A fault in one pole of our two-pole breaker has to open the other as well. Each pole has a trip lever, both on the same axis, and this part carries the turn from one to the other through the walls between them.

Take that axis and the joint between the poles as datum. The walls leave a round pocket 11.4 mm across, reaching 1 mm to either side of the joint. Each pocket floor is 1.25 mm thick and has two opposite windows, 3.2 to 5.4 mm from the axis and 3.4 mm wide. The levers' journals end 1.15 mm from the joint. Each lever has two opposite 1.9 mm holes, 4.3 mm from the axis, which start 3.45 mm from the joint.

The levers turn up to 11°, and moving the second one takes about 30 N mm. The poles are at 400 V to each other, so the windows must stay covered. The part is laid in loose before the second pole goes on. Volume: 500,000 a year.

One moulding does both jobs: a disc closes the windows and two dogs carry the turn. PBT-GF30 insulates between the poles and is stiff enough for thin dogs.

The disc is 11.2 mm across and 1.6 mm thick. In the pocket that leaves 0.1 mm all round and 0.4 mm endways, so it turns freely without a shaft. At the windows' square outer corners, 5.66 mm from the axis, it leaves 0.06 mm open, and 0.16 mm when the loose disc lies over to the far side. So the windows are not fully covered as drawn. A disc that covers those corners could have only 0.02 mm of play, and might bind. So before this is made, the windows' outer edges, in both pocket floors, must follow an arc of 5.35 mm radius about the axis; the designer of the walls is asked for that. The disc then overlaps them by at least 5.50 - 5.35 = 0.15 mm, and the dogs, which reach out to 5.2 mm at most, still pass. Tolerances of 0.05 mm on the diameters of disc, pocket and arc take up to 0.10 mm of that overlap; with 0.15 mm of play all round it would be only 0.05 mm, and they could open the windows again.

The dogs are 1.6 mm thick and 10.5 mm long overall. Each end enters its lever by 1.8 mm, with a 0.3 mm chamfer to find the hole when the second pole is lowered on. In the 1.9 mm holes they have play, so a small movement of one lever does not reach the other. Each dog carries 30 / 8.6 = 3.5 N at 3.4 mm from the disc: 3.5 x 3.4 / 0.40 mm³ = 30 MPa.

A flat on the rim, a quarter turn from the dogs, keeps the gate's scar inside the circle and away from the windows.

The model, in CadQuery:

```python
"""Trip coupler. Two dogs reach into each pole's trip lever; the disc shuts one pole off from the other.

Their 4 degrees of play let one lever free its own pole's switch alone. That switch then throws the lever on
to 10 degrees, which leaves 6 for the other lever; that one needs 3.5 to free its own."""

import cadquery as cq

BLANK_D = 11.4
BLANK_FLAT = 5.1
RUN = 0.1  # lying over to one side, the disc still covers windows that end 5.35 from the axis
DOG_R = 4.3
DOG_D = 1.6

disc = cq.Workplane("XY").circle(BLANK_D / 2 - RUN).extrude(1.6 / 2, both=True)

# a flat for the gate
disc = disc.cut(
    cq.Workplane("XY", origin=(0, BLANK_FLAT, 0))
    .box(BLANK_D, BLANK_D, 4, centered=(True, False, True))
)

dogs = (
    cq.Workplane("XY")
    .polarArray(DOG_R, 0, 360, 2)
    .circle(DOG_D / 2)
    .extrude(10.5 / 2, both=True)
)

result = disc.union(dogs).faces("<Z or >Z").edges().chamfer(0.3)
```
